Mortar pressed between a tilting trowel and a wall escapes at the trowel's end unless something dams it. This is the left-hand dam; 300 are needed a year.

From the trowel's pivot, forward and up, in mm; sideways from the outer face of the arm that carries the dam:

- The arm has M6 threads at (-18, 0) and (-72, 128).
- The head of a screw that holds the arm, 16 across, stands 7 outside the arm's face at (-114, 127).
- The trowel ends 2 inside the arm's outer face. It stands from -37 to 219. Its top swings back to -73.
- Its edge works at +35. The dam must draw back behind this to clear a finished strip, and come forward toward bare wall for coats of up to 30.
- Nothing may stand more than 60 outside the arm's face.
- Side pressure about 50 N; wet, abrasive mortar.

It slides in wet mortar all day, so it is stainless steel 304, 3 mm thick, laser cut and bent twice.

The flat web lies on the arm and closes the trowel's end from -30 to 215 mm in height. At the top, with the dam drawn back, it reaches to -100, well behind the trowel's top edge when that leans back. The front is folded outward to a face 60 mm wide that runs along the wall or the last strip. Its outer edge is folded back by 40 mm, which stiffens it and leaves a rounded corner toward the last strip.

Two level slots with 25 mm of travel take the screws. Drawn back, the face stands at +30, 5 mm clear of a finished strip. Fully forward it reaches +55, which meets bare wall for coats up to 20 mm. At 30 mm a 10 mm gap remains, and that edge is trimmed by hand.

The forward position sets how far back the web's top must reach. Fully forward it still reaches to -75, 2 mm behind the trowel's leaning top edge at -73. A top that reached only to -82 when drawn back would then stand at -57, 16 mm short of that edge, and mortar could escape there.

The part in CadQuery (millimetres):

```python
"""Left cheek.

x = 0 on the arm's outer face, with the cheek toward -x; y runs toward the wall and z up, and the trowel's pivot is at y = 602, z = 275."""

import cadquery as cq

CLEAR = {3: 3.4, 4: 4.5, 5: 5.5, 6: 6.6, 8: 9, 10: 11, 12: 13, 16: 18}  # ISO 273 clearance holes
HALF = 325
TROWEL_T = 3
TROWEL_BEND_R = 4
ARM_T = 15
ARM_LEG = (523, 545)
CHEEK_OUT, CHEEK_FRONT, CHEEK_RETURN, CHEEK_Z, CHEEK_SCREWS, CHEEK_SLOT, CHEEK_REAR = 400, 632, 40, (245, 490), ((584, 275), (530, 403)), 25, (565, 502)  # drawn back, a cheek clears the last strip by 5; fully forward, its top still covers the leaning trowel's edge by 2


def make_right_cheek():
    """The dam at the trowel's end. Its slots let it follow the coat's thickness."""
    t, r, (low, high), (rear_low, rear_high) = TROWEL_T, TROWEL_BEND_R, CHEEK_Z, CHEEK_REAR
    width, front = CHEEK_OUT - HALF - ARM_T, CHEEK_FRONT
    (low_tab, low_z), (high_tab, high_z) = [(y - CHEEK_SLOT - 8, z) for y, z in CHEEK_SCREWS]
    plate = (
        cq.Workplane("YZ")
        .polyline([
            (front, low), (front, high), (rear_high, high), (rear_high, high_z + 35), (high_tab, high_z + 12), (high_tab, high_z - 10), (ARM_LEG[1], high_z - 10),
            (rear_low, 350), (rear_low, low_z + 25), (low_tab, low_z + 10), (low_tab, low),
        ])
        .close()
        .extrude(t)
        .edges("|X and (not >Y)")
        .fillet(6)
    )
    slots = (
        cq.Workplane("YZ")
        .pushPoints([(y - CHEEK_SLOT / 2, z) for y, z in CHEEK_SCREWS])
        .slot2D(CHEEK_SLOT + CLEAR[6], CLEAR[6])
        .extrude(t)
    )
    flange = (
        cq.Workplane("XY", origin=(0, 0, low))
        .polyline([
            (0, front), (width, front), (width, front - CHEEK_RETURN),
            (width - t, front - CHEEK_RETURN), (width - t, front - t), (0, front - t),
        ])
        .close()
        .extrude(high - low)
    )
    return (
        plate.cut(slots)
        .union(flange)
        # inside of the bends, then outside
        .edges("|Z")
        .edges(cq.selectors.BoxSelector((0, front - t - 1, low), (width, front - t + 1, high)))
        .fillet(r)
        .edges("|Z and >Y")
        .fillet(r + t)
    )


result = make_right_cheek().mirror("YZ")
```
